- Link between shoulder (J2) and elbow (J3) of a welding robot.
- Datum: J2 axis; x along it from the robot's centre plane, z toward J3 (mm). J3 is parallel, at z 610.
- J2 reducer: 190 ring seated at x −88, facing +x; 150 pilot, 24 M5 on a 178 circle.
- J3 reducer: 142 ring seated at x −92, facing +x; 106 pilot, 10 M5 on 131.
- The shoulder clears the hub up to x −70. From 130 to 300 from J2, stay below x −88.
- The elbow turns about J3 and swings past the inner face at x −87, from 90 to 230 from J3.
- A fixed stop post, 16 wide, points at J2 from below. Its top is 105 from the axis, at x −87 to −67. It must stop the arm at 93° back and 163° forward of upright; forward is −y.
- A 27 mm cable conduit runs along the outer side.
- The screw at the centre of J2 must be reachable from outside.
- Peak torque: 840 N m at J2, 345 N m at J3. Spatter outside.
- 1,500 a year.

J2 lifts this link, so it should be light and stiff in bending and twist. A closed box does that best. I cast it in A356 in a gravity die round two sand cores.

At the waist the box is 51 mm thick and 94 mm wide, with 7 mm walls. Its second moment is about 1.8 × 10⁶ mm⁴, so the full 840 N m gives some 22 MPa. Toward each end it swells to carry the reducer's bolt ring.

The cores need support and a way out. Three 26 mm holes open the inner face near the neutral axis, where they cost little bending strength. Two 52 mm openings on the outside take flat covers, and the one at J2 also gives access to the centre screw.

Both reducer seats are milled in one clamping, which keeps J2 and J3 parallel. Two lugs on the hub overlap the post's tip by about 12 mm. Pads outside take the conduit's clips.

The part in build123d (millimetres):

```python
"""Upper arm."""

import math
from collections import namedtuple
from functools import cache
from build123d import *

ARM = 610  # J2 to J3
DRAFT = 2
SLOPE = math.tan(math.radians(DRAFT))
STOCK = 2.5  # on cast faces that are machined
LEAD = 0.5  # lead-in of seats
PITCH = {3: 0.5, 4: 0.7, 5: 0.8, 6: 1, 8: 1.25, 10: 1.5, 12: 1.75}
NOTCH = 2  # width of the zero notches: at each axis two of them stand in line in the zero pose, and the encoder is mastered there
Unit = namedtuple("Unit", "outer flange height outer_circle outer_count outer_pilot inner inner_circle inner_count inner_pilot spline ratio")
J2_UNIT = Unit(190, 43, 53, 178, 24, 150, 148, 130, 26, 104, 114, 100)
J3_UNIT = Unit(142, 23, 30, 131, 10, 106, 112, 98, 14, 86, 80, 120)
SPIGOT = 4  # height of their pilots


def polar(radius, angle):
    return radius * math.cos(math.radians(angle)), radius * math.sin(math.radians(angle))


POST_TIP = 16
J2_STOPS, STOP_LUG_R = (-93, 163), 118
ARM_FACE = -92  # inner face of the arm, and the seat of the J3 unit
J2_SEAT = -88  # of the J2 unit in the arm
HUB_R, HUB_RIM = 103, -70
ARM_WALL = 7
CORE_HOLE, CORE_HOLES = 26, (130, 297, 464)
ARM_CAPS = ((-161, 0, 0), (-151, 0, ARM))  # covers over the core openings
CAP_D = 84
CAP_CIRCLE = 70
CAP_OPENING = 52
ARM_CLIPS = ((-178, 10, 202), (-164, 10, 400))  # screws of the conduit's clips
ARM_EARTH = (-156, -28, 482)
WAYS = {sign + axis: tuple(int(sign + "1") * (axis == a) for a in "XYZ") for sign in "+-" for axis in "XYZ"}
WAYS["/X"] = (-0.8, 0, 0.6)  # a slanted way, not used in this part
PLANES = {"X": Plane.YZ, "Y": Plane.ZX, "Z": Plane.XY}
UP = (Align.CENTER, Align.CENTER, Align.MIN)
Flat = namedtuple("Flat", "way at size rise keep", defaults=(STOCK + 1, 0))  # size: a diameter, or width, height and corner radius; keep: a boss in it
Seat = namedtuple("Seat", "way at d depth cored", defaults=(0,))  # a bore with a lead-in; cored: the hole that is there before
Holes = namedtuple("Holes", "way spots d depth sink", defaults=(None,))  # sink: diameter and depth of a counterbore
Taps = namedtuple("Taps", "way spots d depth drilled sink", defaults=(None, None))
Slot = namedtuple("Slot", "way at angle length d depth", defaults=(NOTCH, 1.5))  # about its middle: a zero notch or a keyseat
DowelSlot = namedtuple("DowelSlot", Slot._fields)  # its width is H7


def drill_depth(taps):
    return taps.drilled or taps.depth + 3 * PITCH[taps.d]


def facing(way, at):
    """The place at a point whose z looks along way."""
    return Plane(origin=at, x_dir=PLANES[way[1]].x_dir, z_dir=WAYS[way]).location


def ring(axis, at, circle, count, start=0):
    """Evenly spaced points on a circle about an axis."""
    plane = PLANES[axis]
    return [tuple(Vector(at) + plane.x_dir * u + plane.y_dir * v) for u, v in (polar(circle / 2, start + 360 * k / count) for k in range(count))]


def oblong(u0, u1, v0, v1, radius):
    return [(u0, v0, radius), (u1, v0, radius), (u1, v1, radius), (u0, v1, radius)]


def outline(points, way="+Z", at=0):
    """A face through corners (u, v, radius), at a place along an axis, that looks along way."""
    bends = []
    for k, (u, v, radius) in enumerate(points):
        corner = Vector(u, v)
        a, b = ((Vector(*points[j % len(points)][:2]) - corner).normalized() for j in (k - 1, k + 1))
        half = math.radians(a.get_angle(b)) / 2
        if radius:
            bends.append([corner + a * (radius / math.tan(half)), corner + (a + b).normalized() * (radius / math.sin(half) - radius), corner + b * (radius / math.tan(half))])
        else:
            bends.append([corner])
    edges = []
    for before, bend in zip(bends[-1:] + bends, bends):
        edges += [Edge.make_line(before[-1], bend[0])] + ([Edge.make_three_point_arc(*bend)] if bend[1:] else [])
    face = PLANES[way[1]].offset(at) * Face(Wire(edges))
    return face if face.normal_at().dot(Vector(WAYS[way])) > 0 else -face


def drafted(points, axis, start, end, edge=0, draft=DRAFT):
    """A prism along an axis that narrows from start to end, where its edge is rounded."""
    way = ("+" if end > start else "-") + axis
    with BuildPart() as prism:
        extrude(outline(points, way, start), abs(end - start), taper=draft)
        if edge:
            fillet(prism.faces().sort_by(Axis((0, 0, 0), WAYS[way]))[-1].edges(), edge)
    return prism.part


def spun(points, way="+Z", at=(0, 0, 0)):
    """A body of revolution through corners (r, z) or (r, z, radius)."""
    with BuildPart() as body:
        revolve(Plane.XZ * outline([(*p, 0)[:3] for p in points]), Axis.Z)
    return facing(way, at) * body.part


def side_boss(way, at, d, height):
    """A boss that lies in the parting plane: its top is a flat cone, for draft."""
    return spun([(0, -height), (d / 2, -height), (d / 2, 0), (0, d / 2 * SLOPE)], way, at)


def limb(rows):
    """A body along z through rows (z, x from, x to, half height, corner radius); its sides have draft from y = 0."""
    sections = []
    for z, x0, x1, half, radius in rows:
        lean = half * SLOPE
        sections.append(outline([(x1, 0, 0), (x1 - lean, half, radius), (x0 + lean, half, radius),
                                 (x0, 0, 0), (x0 + lean, -half, radius), (x1 - lean, -half, radius)], "+Z", z))
    with BuildPart() as body:
        loft(sections, ruled=True)
    return body.part


def cutter(feature):
    """What a feature takes away, about its own axis."""
    if isinstance(feature, Flat):
        if isinstance(feature.size, tuple):
            w, h, radius = feature.size
            return drafted(oblong(-w / 2, w / 2, -h / 2, h / 2, radius), "Z", 0, feature.rise, draft=0)
        return spun(oblong(feature.keep / 2, feature.size / 2, 0, feature.rise, 0))
    r, depth = feature.d / 2, feature.depth
    if isinstance(feature, (Slot, DowelSlot)):
        with BuildPart() as slot:
            with BuildSketch():
                SlotCenterToCenter(feature.length, feature.d, rotation=feature.angle)
            extrude(amount=-depth)
        return slot.part
    if isinstance(feature, Seat):
        return spun([(0, 0), (r + LEAD, 0), (r, -LEAD), (r, -depth), (0, -depth)])
    mouth = [(0, 0), (r, 0)]
    if feature.sink:
        wide, deep = feature.sink
        mouth = [(0, 0), (wide / 2, 0), (wide / 2, -deep), (r, -deep)]
    floor = [(r, -depth), (0, -depth)]
    if isinstance(feature, Taps) and drill_depth(feature) > depth:
        core = r - PITCH[feature.d] / 2
        floor = [(r, -depth), (core, -depth), (core, -drill_depth(feature)), (0, -drill_depth(feature))]
    return spun(mouth + floor)


def machine(features):
    """Cuts features into the part that is being built."""
    for feature in features:
        tool = cutter(feature)
        spots = [feature.at] if isinstance(feature, (Flat, Seat, Slot, DowelSlot)) else feature.spots
        with Locations(*[facing(feature.way, spot) for spot in spots]):
            add(tool, mode=Mode.SUBTRACT)


J2_NOTCH = 135
ARM_ROWS = [(10, -156, -90, 76, 12), (60, -157, -90, 71, 10), (120, -160, -90, 60, 8), (182, -166, -91, 51, 8), (235, -153, -91, 48, 8),
            (290, -142, -91, 47, 8), (420, -145, -91, 47, 8), (500, -147, -91, 52, 8), (560, -148, -93, 60, 8), (600, -148, -93, 66, 8)]
ARM_ROOM = [(30, -146, -110, 56, 8), (60, -150, -110, 60, 8), (118, -153, -110, 53, 6), (132, -154, -98, 51, 5),
            *[(z, x0 + ARM_WALL, x1 - ARM_WALL, half - ARM_WALL, 5) for z, x0, x1, half, _ in ARM_ROWS[3:8]],
            (532, -140, -112, 48, 6), (590, -139, -112, 48, 8)]
LABEL_PAD = Flat("+X", (ARM_FACE - 1.2, 0, 353), (56, 70, 6))
ARM_DRAINS = Holes("-X", [(x, 0, z) for x, z in zip((-162, -144, -148), CORE_HOLES)], 7, 14)  # they also hold the casting on the machine
HUB_ACCESS = Taps("+X", [(-98, 0, 0)], 12, 10, 10)  # to the centre screw of the J2 motor
J3_PAD = (-84, 0, ARM - 77)  # carries the zero notch
J3_STOP_SEAT = (-93, 0, ARM - 96)  # takes a stop where a cell asks for less J3 travel
ARM_OUTLETS = [Taps("-Z", [(-97, 11.6, -HUB_R)], 6, 9, 42), Taps("+Z", [(-97, 0, ARM + 73)], 6, 9, 31)]  # for the grease of J2 and J3
ARM_CUTS = [
    Flat("+X", (HUB_RIM, 0, 0), 2 * STOP_LUG_R + 24, 8),
    Flat("+X", (J2_SEAT, 0, 0), J2_UNIT.outer + 2, HUB_RIM - J2_SEAT),
    Seat("+X", (J2_SEAT, 0, 0), J2_UNIT.outer_pilot, SPIGOT + 1, 130),
    Taps("+X", ring("X", (J2_SEAT, 0, 0), J2_UNIT.outer_circle, J2_UNIT.outer_count), 5, 14),
    Slot("+X", ring("X", (HUB_RIM, 0, 0), 2 * HUB_R - 6, 1, J2_NOTCH)[0], J2_NOTCH, 10),
    Flat("+X", J3_STOP_SEAT, 28, 5),
    Taps("+X", [J3_STOP_SEAT], 10, 19, 19),
    Flat("+X", (ARM_FACE, 0, ARM), 147, 10),
    Slot("+X", J3_PAD, 90, 12),
    Seat("+X", (ARM_FACE, 0, ARM), J3_UNIT.outer_pilot, SPIGOT + 1),
    Taps("+X", ring("X", (ARM_FACE, 0, ARM), J3_UNIT.outer_circle, J3_UNIT.outer_count), 5, 14),
    *[Holes("+X", [spot], 8, 3) for spot in ((-97, 11.6, -61), (-97, 0, ARM + 42))],  # where the grease outlets start
    LABEL_PAD,
    *[Flat("-X", at, CAP_D + 12, 6) for at in ARM_CAPS],
    *[Taps("-X", ring("X", at, CAP_CIRCLE, 4, 45), 4, 13, 13) for at in ARM_CAPS],
    *[Flat("-X", at, 44, 5) for at in (*ARM_CLIPS, ARM_EARTH)],
    *[Taps("-X", [at], 6, 12) for at in ARM_CLIPS],
    Taps("-X", [ARM_EARTH], 6, 11),
]


def stop_lugs():
    """On the rim of the hub; at each end of J2's travel one of them lies flat on a side of the post."""
    back, forward = J2_STOPS
    lean, root = -back - 90, HUB_R - 18
    face = (root * math.sin(math.radians(lean)) + POST_TIP / 2) / math.cos(math.radians(lean))
    with BuildPart() as lugs:
        for side in (12, -45):
            add(drafted(oblong(HUB_R - 8, STOP_LUG_R - 2.5, ARM_FACE - 4, HUB_RIM + 3, 2), "Y", 0, side))
        split(bisect_by=Plane(Rot(270 - forward, 0, 0) * Pos(0, 0, -POST_TIP / 2)), keep=Keep.BOTTOM)
        add(drafted(oblong(face, face + 32, -110, HUB_RIM + 3, 3), "Y", root, STOP_LUG_R, draft=lean))
    return lugs.part


@cache
def arm_body():
    with BuildPart() as body:
        add(limb(ARM_ROWS))
        add(spun([(0, HUB_RIM + 6), (HUB_R, HUB_RIM + 2), (HUB_R, -112, 14), (74, -153, 14), (0, -158)], "+X"))
        add(spun([(0, ARM_FACE + 5), (73, ARM_FACE + 2), (73, -130, 12), (62, -145, 8), (0, -149)], "+X", (0, 0, ARM)))
        for x, y, z in ARM_CAPS:
            add(side_boss("-X", (x - 2, y, z), CAP_D + 4, 12))
        for x, y, z in (*ARM_CLIPS, ARM_EARTH):
            for side in (max(y + 12, 8), min(y - 12, -8)):
                add(drafted(oblong(z - 11, z + 11, x - 3, -140, 3), "Y", 0, side))
        add(stop_lugs())
        x, y, z = J3_PAD
        for side in (36, -36):
            add(drafted(oblong(z - 5, z + 8, -100, x, 2), "Y", 0, side))
    return body.part


@cache
def arm_room():
    with BuildPart() as room:
        add(limb(ARM_ROOM))
        add(spun([(0, -108), (96, -108, 6), (68, -148, 8), (0, -148)], "+X"))
        add(spun([(0, -104), (58, -104, 5), (58, -141, 8), (0, -141)], "+X", (0, 0, ARM)))
        with Locations(*[facing("+X", (-116, 0, z)) for z in CORE_HOLES]):
            Cylinder(CORE_HOLE / 2, 28, align=UP)
        with Locations(*[facing("-X", (-135, 0, z)) for x, y, z in ARM_CAPS]):
            Cylinder(CAP_OPENING / 2, 32, align=UP)
    return room.part


def arm_hub_room():
    """The cored pocket that takes the J2 unit."""
    return spun([(0, -98), (66, -98, 4), (68, J2_SEAT + STOCK), (93, J2_SEAT + STOCK, 3), (93, HUB_RIM + 7), (0, HUB_RIM + 7)], "+X")


with BuildPart() as arm:
    add(arm_body())
    add(arm_room(), mode=Mode.SUBTRACT)
    add(arm_hub_room(), mode=Mode.SUBTRACT)
    machine([ARM_DRAINS, HUB_ACCESS, *ARM_CUTS, *ARM_OUTLETS])

result = arm.part
```
